The sleeve is the outer wall of a small water heater, held between two plastic caps in a damp cupboard. The tank hangs on its own fixings, so the sleeve carries only caps, panel and fittings. 50,000 a year.

Heights are from its lower edge, the rest from the centre of its outline.
- Caps: brims 308 mm apart, 231.6 × 241.6 mm. Skirts inside are 228.5 × 238.5 mm, corner radius 44.2.
- Cap screws, 3.5 mm: both sides, 71 forward, 4.5 from each edge; also rear middle at the top. Lower cap's pegs, 3.6 mm: rear, ±45, 4.5 up.
- Control panel: front opening 68 × 156, centred 104 up; 2.9 mm screws at ±26, 23 up.
- Wall hangers: M5 bolts at the rear, ±40, 101 and 233 up; their webs lie flat on the sleeve to ±51.
- Left side: M16 gland 61 back, 27 up; M10 bush 5 forward, 31 up.
- White, and able to be earthed.

The wall only encloses, so thin sheet will do: DC01 steel, 0.46 mm, painted white. Steel also takes an earth stud.

It starts as one flat blank. Every hole is pierced before bending, and all of them lie on the flat sides, clear of the four corner bends. The outside measures 230 × 240 mm with 45 mm corners, which leaves 0.3 mm of play round the caps' skirts.

The blank closes in a spot-welded lap 12 mm wide at the rear, centred 62 mm to the left. There it lies outside the hangers' webs, which need a flat seat. The outer layer steps out by 0.5 mm and still stays inside the caps' brims, which overhang by 0.8 mm.

Screw holes are 3.8 mm for the caps and 3.2 mm for the panel, and the bolt holes are 5.5 mm. Gland and bush get 0.2 mm over their diameter.

The model, in CadQuery:

```python
"""Sleeve."""

import cadquery as cq

WIDTH, DEPTH, HEIGHT, CORNER = 230, 240, 322, 45
RIM = 7
FOOT_H = 4
SLEEVE_T = 0.46
SLEEVE_H = HEIGHT - 2 * RIM
SLEEVE_Z = FOOT_H + RIM
SEAM_X, SEAM_LAP, SEAM_STEP = -62, 12, 0.5  # spot-welded lap at the back
SCREW_Y, SCREW_IN = -71, 4.5
CAP_HOLE = 3.8
PEG_X = 45
GLAND_Y = 61
GLAND_Z = 38
GLAND_D = 16
LIMIT_Y = -5
LIMIT_Z = 42
LIMIT_BUSH = 10
SIDE_ENTRIES = [(GLAND_Y, GLAND_Z, GLAND_D), (LIMIT_Y, LIMIT_Z, LIMIT_BUSH)]
HANGER_ZS = (244, 112)
HANGER_PITCH = 80
HANGER_HOLE = 5.5
PANEL_Z = 115
CUTOUT_W, CUTOUT_H, CUTOUT_R = 68, 156, 3
BEZEL_SCREWS = [(-26, -81), (26, -81)]  # reached from below, with the bottom cap off
SCREW_HOLE = 3.2

x, y = WIDTH / 2 - CORNER, DEPTH / 2 - CORNER  # corner centres
r = CORNER - SLEEVE_T  # inside corner radius

# once round the outside from the inner end of the lap, then back along the inside
sleeve = (
    cq.Workplane("XY")
    .moveTo(SEAM_X - SEAM_LAP / 2, DEPTH / 2)
    .hLineTo(x)
    .tangentArcPoint((CORNER, -CORNER))
    .vLineTo(-y)
    .tangentArcPoint((-CORNER, -CORNER))
    .hLineTo(-x)
    .tangentArcPoint((-CORNER, CORNER))
    .vLineTo(y + SEAM_STEP)
    .tangentArcPoint((CORNER, CORNER))
    .hLineTo(SEAM_X + SEAM_LAP / 2)
    .vLine(-SLEEVE_T)
    .hLineTo(-x)
    .tangentArcPoint((-r, -r))
    .vLineTo(-y)
    .tangentArcPoint((r, -r))
    .hLineTo(x)
    .tangentArcPoint((r, r))
    .vLineTo(y)
    .tangentArcPoint((-r, r))
    .hLineTo(SEAM_X - SEAM_LAP / 2)
    .close()
    .extrude(SLEEVE_H)
)

front = cq.Workplane("XZ", origin=(0, -DEPTH / 2, PANEL_Z - SLEEVE_Z))
rear = cq.Workplane("XZ", origin=(0, DEPTH / 2, 0))
side = cq.Workplane("YZ", origin=(-WIDTH / 2, 0, 0))

panel = (
    cq.Sketch()
    .rect(CUTOUT_W, CUTOUT_H)
    .vertices()
    .fillet(CUTOUT_R)
    .reset()
    .push(BEZEL_SCREWS)
    .circle(SCREW_HOLE / 2)
)
sleeve = sleeve.cut(front.placeSketch(panel).extrude(-1))

# caps: screws at both sides, then two pegs and a screw at the back
sleeve = sleeve.cut(
    side.pushPoints([(SCREW_Y, SCREW_IN), (SCREW_Y, SLEEVE_H - SCREW_IN)])
    .circle(CAP_HOLE / 2)
    .extrude(WIDTH)
)
sleeve = sleeve.cut(
    rear.pushPoints([(-PEG_X, SCREW_IN), (PEG_X, SCREW_IN), (0, SLEEVE_H - SCREW_IN)])
    .circle(CAP_HOLE / 2)
    .extrude(1)
)

sleeve = sleeve.cut(
    rear.pushPoints([(s * HANGER_PITCH / 2, z - SLEEVE_Z) for z in HANGER_ZS for s in (-1, 1)])
    .circle(HANGER_HOLE / 2)
    .extrude(1)
)

for entry_y, entry_z, d in SIDE_ENTRIES:
    sleeve = sleeve.cut(
        side.moveTo(entry_y, entry_z - SLEEVE_Z).circle(d / 2 + 0.1).extrude(1)
    )

result = sleeve
```
